- Joins the rear ends of a patrol robot's two frame rails to two side plates, which carry the rear suspension and a mast.
- Datum: the vehicle's middle, and the level of the rails' underside.
- Rails: 6061-T6 box, 30 wide, 50 high, 3 wall, centred 45 each side of the middle. Their square-cut ends meet the part's front face.
- Side plates: 6061-T6, 6 thick, inner faces 140 each side of the middle.
- The suspension swings just below: nothing may hang more than 0.5 below the rails' underside.
- Each rail brings about 60 N m of bending at rest and 180 N m in a 3 g jolt.
- Outdoors, wet, with road salt.
- 100 a year.

The rails' bending arrives as twist, which has to reach the side plates 95 mm further out. A closed box does that best: 180 N m / (2 × 45² × 5) is only 9 MPa of shear.

I take 6061-T6 box tube, 50 × 50, sawn square to 280 and welded to its neighbours, which are of the same alloy. At 50 high, its top and bottom walls line up with those of the rails.

Twist doesn't size the wall. The rails land on the front face between the ends and try to push the box out of square, which bends its walls. That stress falls with the square of the thickness, so the wall is 5 and not 3 like the rails'. I estimate 75 MPa at the weld's toe in the jolt, against a yield of 110 beside a weld; this is still to be tested.

Welding closes the tube completely, so one 6.6 hole in the underside vents it.

A 5 fillet between the tube's underside and a side plate would hang 5 below the rails, where 0.5 is allowed. So the lower edge of each end has a 4 × 45° bevel for the weld to fill, and every weld on the underside is dressed to stand no more than 0.5 proud. At 4 deep, the weld takes the jolt's twist with 180 N m / (2 × 45² × 4) = 11 MPa of shear.

The model, in OpenSCAD:

```openscad
// Cross tube. Its thick wall keeps it square where the rails' ends bend it.
//
// The origin is the tube's centre, in the vehicle's middle and 25 above the rails' underside; z runs across the vehicle, y up and x to the rear.

$fn = 96;

CLEAR_6 = 6.6;  // clearance hole
RAIL_H = 50;
CROSS_W = 50;
CROSS_WALL = 5;
END_BEVEL = 4;  // under each end, for a weld that is dressed to stand no more than 0.5 proud
SIDE_PLATE_X = 140;
eps = 0.01;

// A rounded rectangle.
module pad(width, height, radius) {
    offset(r = radius)
        square([width - 2 * radius, height - 2 * radius], center = true);
}

module box_tube(width, height, wall, start, end) {
    translate([0, 0, start])
        linear_extrude(end - start)
            difference() {
                pad(width, height, wall + 1);
                pad(width - 2 * wall, height - 2 * wall, 1);
            }
}

difference() {
    box_tube(CROSS_W, RAIL_H, CROSS_WALL, -SIDE_PLATE_X, SIDE_PLATE_X);

    // vent
    translate([0, -RAIL_H / 2 + CROSS_WALL + eps, 0])
        rotate([90, 0, 0])
            cylinder(d = CLEAR_6, h = CROSS_WALL + 2 * eps);

    // a square bar on its edge cuts each bevel
    for (end = [-SIDE_PLATE_X, SIDE_PLATE_X])
        translate([0, -RAIL_H / 2, end])
            rotate([45, 0, 0])
                cube([CROSS_W + 2 * eps, END_BEVEL * sqrt(2), END_BEVEL * sqrt(2)], center = true);
}
```
